Each eye of a desk robot glows blue through this part and should look like a round goggle glass when it is off.

Heights are measured forward from the flat face that the part sits on.

- The seat has a 17 mm light hole, centred on the eye. A blue LED shines through it from about 10 mm behind.
- A frame holds the part down. It has a recess 21.4 mm across and 1.1 mm high, then a bore of 19.2 mm up to 2.1 mm, which flares to 21 mm.
- The frame's ring ends at 4.2 mm. The part may stand up to 1 mm proud of it.
- The frame is riveted on and never comes off.
- Fingernails will pick at the edge, and it must not come out.
- Two per robot, 60,000 a year.

The frame can trap a flange, so the lens needs no glue. The flange is 21.2 mm across and 1.1 mm thick, the full height of the recess. It reaches 1 mm under the frame's bore, and a fingernail can't lift it past that.

Above it a 19 mm barrel passes the bore with 0.1 mm a side. It runs to 1.8 mm, and from there a dome rises to 4.5 mm. That is 0.3 mm proud of the ring, enough to catch the light like a goggle glass.

The lens is hollow behind, with a wall of about 1.4 mm that follows the dome. A solid dome would be 4.5 mm thick in the middle, and would sink and tint unevenly.

The material is translucent blue polycarbonate, so the eye is blue with the LED off too. It is injection moulded in a polished tool and gated on the flange, which the frame covers.

The model, in CadQuery:

```python
"""Eye lens."""

import math

import cadquery as cq

LENS_D, LENS_SKIRT, LENS_RISE, LENS_WALL = 19, 1.8, 2.7, 1.4
LENS_FLANGE_D = 21.2
LENS_FLANGE_T = 1.1

r, inner = LENS_D / 2, LENS_D / 2 - LENS_WALL
top = LENS_SKIRT + LENS_RISE


def dome_mid(radius, base, apex):
    """Point halfway out on the arc that is level at the apex and ends at (radius, base)."""
    rise = apex - base
    sphere_r = (radius**2 + rise**2) / (2 * rise)
    x = radius / 2
    return x, apex - sphere_r + math.sqrt(sphere_r**2 - x**2)


result = (
    cq.Workplane("XZ")
    .moveTo(inner, LENS_FLANGE_T)
    .lineTo(inner, 0)
    .lineTo(LENS_FLANGE_D / 2, 0)
    .lineTo(LENS_FLANGE_D / 2, LENS_FLANGE_T)
    .lineTo(r, LENS_FLANGE_T)
    .lineTo(r, LENS_SKIRT)
    .threePointArc(dome_mid(r, LENS_SKIRT, top), (0, top))
    .lineTo(0, top - LENS_WALL)
    .threePointArc(dome_mid(inner, LENS_FLANGE_T, top - LENS_WALL), (inner, LENS_FLANGE_T))
    .close()
    .revolve(360, (0, 0, 0), (0, 1, 0))
)
```
